Crew members pull a battery plug by hand to disarm an airship. The fixed half of that connector needs a firm seat on a plywood panel.

The socket body is 10.6 × 21.2 mm and 21 mm deep, and two 5.4 mm leads leave its back. The plug's grip is 30 mm long and has to stand far enough off the panel for fingers to get round it, yet the whole thing should stay low. The panel is 3 mm thick. You may fasten from its far side, where nothing may stand proud.

Reckon with a 50 N pull along the plug, many times a year, indoors. The same piece is used at two places in each airship, so four are needed yearly. There is no tooling budget.

A slanted pocket in a small block would need a special set-up to mill. In printed nylon the slant is free.

The socket leans 20° up from the panel. Flat, the grip would lie against the wood; upright, socket and plug would stand over 50 mm high. The block itself is only 22.5 mm high and 36 mm wide.

The pocket has 0.3 mm of play for glue. At the bottom it narrows to 8.6 × 19.2 mm, a shoulder that stops the socket when the plug is pushed in and still lets the leads out behind. A 0.4 mm chamfer at the mouth guides the socket in.

Two 3 × 12 countersunk wood screws come through the panel into 2.3 mm pilot holes beside the pocket. A 50 N pull tries to tip the block over its front edge with about 780 N·mm. The screws sit 12 mm behind that edge, so each holds about 32 N.

The part in build123d (millimetres):

```python
"""Socket holder. Screwed to the plywood at z = 0. An XT90 socket is bonded in, down to a shoulder, and tilts its plug clear for the fingers."""

from build123d import *

PLY = 3
SLOT_PLAY = 0.3
EDGE = 0.4
XT90_SOCKET = (10.6, 21.2, 21)
HOLDER_WIDTH = 36
HOLDER_WALL = 2
HOLDER_LIFT = 8.5
HOLDER_TILT = 20
HOLDER_SCREW = (10, 14.5)
WOOD_SCREW, WOOD_PILOT = (3, 12, 6), 2.3  # shank, length, head
BOTH = (-1, 1)
BASE, TOP = (Align.CENTER, Align.CENTER, Align.MIN), (Align.CENTER, Align.CENTER, Align.MAX)
HOLDER_SEAT = Pos(0, 0, HOLDER_LIFT) * Rot(0, 90 - HOLDER_TILT, 0)
HOLDER_SCREWS = [Pos(HOLDER_SCREW[0], s * HOLDER_SCREW[1], -PLY) * Rot(180, 0, 0) for s in BOTH]

thick, wide, deep = XT90_SOCKET
out = thick / 2 + HOLDER_WALL
rear, crest, sill = ((HOLDER_SEAT * Pos(x, 0, z)).position for x, z in ((-out, -HOLDER_WALL), (-out, deep), (out, deep)))
with BuildPart() as holder:
    with BuildSketch(Plane.XZ):
        Polygon((rear.X, 0), (sill.X, 0), (sill.X, sill.Z), (crest.X, crest.Z), (rear.X, rear.Z), align=None)
    extrude(amount=HOLDER_WIDTH / 2, both=True)
    with Locations(HOLDER_SEAT):
        Box(thick + SLOT_PLAY, wide + SLOT_PLAY, deep, align=BASE, mode=Mode.SUBTRACT)
        Box(thick - HOLDER_WALL, wide - HOLDER_WALL, deep, align=TOP, mode=Mode.SUBTRACT)
    chamfer(holder.faces().sort_by(HOLDER_SEAT.z_axis)[-1].inner_wires()[0].edges(), EDGE)
    with Locations(*HOLDER_SCREWS):
        Hole(WOOD_PILOT / 2, WOOD_SCREW[1] + 1)

result = holder.part
```
